Between the elbow and the first wrist of a robot arm we need the link that carries the bending. It joins two finished end pieces and hides the wires that run through them.

Both end pieces have a round shoulder 75 mm across, and a spigot 70.94 mm across and 20 mm long that points at the other piece. The shoulders face each other 274.35 mm apart, and your part fills that distance flush with them. Each spigot has a hole for a 3 mm pin, 10 mm from its shoulder. The two holes must end up in one line along the arm, as they set the wrist's direction.

A hard stop at the elbow can put 232 Nm of bending on it. Each gram here loads the shoulder. The joints are never taken apart. The surface is visible and gets wiped. Yearly number: 1,500.

Bending with little weight asks for a thin tube as wide as the shoulders allow, 75 mm. I take drawn 6061-T6 with a 70 mm bore, so the wall is 2.5 mm and the lathe only has to work on the ends.

The tube is faced to 274.35 mm, and each end is bored to 71 mm for a depth of 21 mm. That leaves 0.03 mm all round the spigot for adhesive, and 1 mm beyond its tip so that the shoulders close first. A small chamfer leads the spigot in.

The wall is thinnest in these sockets, 2 mm. There 232 Nm gives 232,000 / 8,150 = 28 MPa, far below the alloy's strength.

The adhesive carries the load over the full 20 mm. Two 3 mm pin holes, 10 mm from each end, are reamed in one jig so that they lie in line. The pins keep the wrist's direction while the adhesive sets.

The part in build123d (millimetres):

```python
"""Forearm tube."""

from dataclasses import dataclass
from math import radians, tan
from build123d import *

FOREARM = 392.25
PITCH = {2: 0.4, 3: 0.5, 4: 0.7, 6: 1, 8: 1.25}
LEAD = 0.4  # lead-in chamfers
DRILL_POINT = 140
SHORT_POST = 8
TALL_POST = 16
BOARD, SHEET, BRACKET = 1.6, 1.5, 2
PRELOAD, PLATE_LIP = 1, 1.5  # fitted height of a wave spring, and the lip behind it
STAR_LIFT, WASHER, STAR, CLUTCH_SPRING = 0.5, 1.5, 1.5, 2
STAR_CLEAR = (0.7, 0.5)
PIN_STEM = 4
MAGNET_RING = 3
HEAD_HEIGHT = 2.5
HEAD_GAP, RING_SHIM = 0.5, 1  # the shim is chosen from 0.1 to 2 by a depth gauge laid on the tall posts, and sets the gap within 0.1
BUSH_WALL = 1.5


class Module:
    """Sizes of a joint. Its origin is where its axis meets that of its side port; the output looks to -Z, the port to +X."""

    def __init__(self, **sizes):
        vars(self).update(sizes)
        s = self
        s.port_r = s.r - s.port_step
        s.face = -s.out  # mating face of the output flange
        s.end = s.face + s.rim + s.gap  # where the housing begins
        s.spline = s.face + s.spline_lift  # face of the rigid spline
        s.brim = s.spline + s.gear_length
        s.cam_low, s.cam_top = s.spline + 1 + s.cam_recess[1], s.spline + s.spline_width + s.cam_recess[1]  # hub of the wave generator
        s.nose = s.face - s.pilot_length - s.nose_length  # end of the flange's hub
        s.front = s.brim + s.seal[2] + 1  # underside of the front motor bearing
        s.hub_top = s.front + s.bearing[2]
        s.bulkhead_top = s.brim + s.bulkhead
        s.deck = s.sleeve_top + 6  # top of the bearing plate
        s.rear = s.deck - PLATE_LIP - PRELOAD - s.bearing[2]
        s.star_z = s.deck + STAR_LIFT + WASHER
        s.hub_z = s.star_z + STAR + WASHER + CLUTCH_SPRING
        s.board_z = s.deck + SHORT_POST
        s.board_top = s.board_z + BOARD
        s.thread_start, s.thread_end = s.hub_z - 0.8, s.board_top + 0.6
        s.set_screw_z, s.shaft_end, s.tube_bearing_z, s.disc_z = (s.board_top + up for up in (2.6, 4, 4.5, BRACKET + 4.6))
        s.ring_bore, s.disc_bore = s.tube_bearing[0] - 1, s.tube_bearing[1] + 2.5
        s.cover_z = s.board_top + TALL_POST
        s.ring_z = s.cover_z - HEAD_HEIGHT - HEAD_GAP - MAGNET_RING - RING_SHIM  # the cable tube's shoulder
        s.bush_seat = s.ring_bore + 2 * BUSH_WALL
        s.seat = s.cover_z + SHEET + SHORT_POST  # where the lid rests on its posts
        s.wall_r, s.sleeve_r = s.r - s.wall, s.stator_r + s.wall
        s.board_r = s.wall_r - 1
        s.pin_r = s.star_r + PIN_STEM / 2 + STAR_CLEAR[0]
        s.gear_bolts, s.spline_bolts = ([first + 360 / count * k for k in range(count)] for count, first in (s.gear_pattern, s.spline_pattern))
        s.bolts = [360 / (s.count + 2) * k for k in range(1, s.count + 2) if 2 * k != s.count + 2]  # none at the grease screw or the guide pin


SMALL = Module(
    name="Small", r=37.5, port_step=0.3, out=47.25, port=47.4, blend=(3, 20), lid_z=28,
    lid_corner=(35.8, 54.5, -5), lid_crown=(15, 58, -5), post_r=29.5, posts=(60, 180, 300),
    screw=3, count=8, bolt_r=31.5, twist=15, keyhole=7.5, rim=2, gap=4, thread=7,
    wall=3, pilot_r=27, pilot_length=6, nose_length=2.5, port_ring=10.5, ribs=(48, 90, 150, 270, 312),
    gear_size=14, gear_r=35, gear_bolt_r=32, gear_ring=14.5, spline_r=25, spline_bolt_r=22, spline_width=7, mesh_r=18, gear_length=23.5, spline_lift=0.25,
    gear_pattern=(8, 22.5), spline_pattern=(8, 22.5), tube_bearing=(10, 15, 4), tube_race=11.3, brake_flats=13, wire_hole=6, trumpet=2.3,
    gear_screw=20, bulkhead=7, web=4, bearing=(17, 26, 5), race=19.9, seal=(16, 24, 3), nose_seal=(13, 19, 3),
    stator_r=25, rotor_r=14.2, stack=(-12, 1), winding=3.5, sleeve_top=7, plate_r=30, plate_screws=(90, 150, 270), flat=27,
    shaft_bore=11, cam_seat=14, shoulder=19.4, collar=23, rotor_seat=21, brake_seat=15, nut=(14, 17), hub_seat=12.7, tube=(10.3, 7),
    cam_flats=13.3, cam_recess=(22, 2.5), clip=(1, 2.1, 3.5), clip_groove=(13.4, 1.1),
    star_r=20, washer_r=11.5, hub_r=10, disc_r=15.5, ring_r=10, reader=240, cover_r=24, cover_flat=15,
    power_pins=("+48V", "GND"), power_rise=23,  # JST VH; the fused outlet is a Micro-Fit
    plugs=dict(J1=(21, -8.4, 90), J2=(21, 0.2, 180), J3=(21, 12, 90), J4=(21, -16.8, 90), J5=(4.4, -27.8, 0), J6=(-26.3, -9.7, 90), J7=(-26.5, 10, 90), J8=(-1, 27.5, 0)))
FOREARM_TUBE, FOREARM_SPIGOT, ADAPTER_COLLAR = (75, 70), 20, 2.5
SOCKET_STEP = 0.5  # the tubes' ends are bored out by so much
ELBOW_END = 62
ADAPTER_LENGTH = SMALL.rim + SMALL.gap + ADAPTER_COLLAR
FOREARM_TUBE_LENGTH = FOREARM - SMALL.port - ADAPTER_LENGTH - ELBOW_END
TUBE_PIN, TUBE_PIN_BACK = (3, 6), 10


def side(x, z=0):
    """A face that looks along +X; its own X points up."""
    return Plane(origin=(x, 0, z), x_dir=(0, 0, 1), z_dir=(1, 0, 0))


def chamfered(points):
    """The corners of a closed outline; a third number is that corner's chamfer."""
    out = []
    for before, p, after in zip(points[-1:] + points, points, points[1:] + points[:1]):
        corner = Vector(p[:2])
        out += [corner + (Vector(q[:2]) - corner).normalized() * p[2] for q in (before, after)] if len(p) > 2 else [corner]
    return [(p.X, p.Y) for p in out]


def section(points, plane=Plane.XZ, rounds=()):
    """Half section (radius, height) of a round body; rounds: (radius, height, fillet) of corners to round."""
    face = Face(Wire.make_polygon(chamfered(points)))
    for r, z, radius in rounds:
        face = face.fillet_2d(radius, [face.vertices().sort_by_distance((r, z, 0))[0]])
    return plane.location * face


@dataclass
class Holes:
    """Like holes sunk into a face. kind: drill, tap, ream or flat (flat bottom); head: diameter and depth of a counterbore."""
    plane: Plane
    at: list
    d: float
    depth: float
    kind: str = "drill"
    head: tuple = ()
    fine: float = 0

    @property
    def pitch(self):
        return self.fine or PITCH[self.d]

    @property
    def pilot(self):
        """Diameter and full depth of the drilled hole."""
        if self.kind == "tap":
            return round(self.d - self.pitch + 0.01, 1), self.depth + 2.5 * self.pitch
        return (self.d - (0.2 if self.d <= 13 else 0.5), self.depth + 0.8) if self.kind == "ream" else (self.d, self.depth)


def hole_shapes(h):
    d, deep = h.pilot
    point = 0 if h.kind == "flat" else d / 2 / tan(radians(DRILL_POINT / 2))
    mouth = [(h.head[0] / 2, 0), (h.head[0] / 2, -h.head[1]), (h.d / 2, -h.head[1])] if h.head else [(h.d / 2, 0)]
    outline = [(0, 0), *mouth, (h.d / 2, -h.depth), (d / 2, -h.depth), (d / 2, -deep), (0, -deep - point)]
    shape = Solid.revolve(section(list(dict.fromkeys(outline))), 360, Axis.Z)
    return [h.plane.location * Pos(*at) * shape for at in h.at]


def sink(patterns):
    for h in patterns:
        add(hole_shapes(h), mode=Mode.SUBTRACT)


def tube_profile(sizes, length, spigot):
    outer, inner = sizes[0] / 2, sizes[1] / 2
    socket, deep = inner + SOCKET_STEP, spigot + 1
    return [(socket, 0, LEAD), (outer, 0, 0.2), (outer, length, 0.2), (socket, length, LEAD), (socket, length - deep), (inner, length - deep), (inner, deep), (socket, deep)]


def forearm_tube_holes():
    return [Holes(side(FOREARM_TUBE[0] / 2), [(TUBE_PIN_BACK, 0), (FOREARM_TUBE_LENGTH - TUBE_PIN_BACK, 0)], TUBE_PIN[0], 3.5, "ream")]


with BuildPart() as part:
    revolve(section(tube_profile(FOREARM_TUBE, FOREARM_TUBE_LENGTH, FOREARM_SPIGOT)), Axis.Z)
    sink(forearm_tube_holes())

result = part.part
```
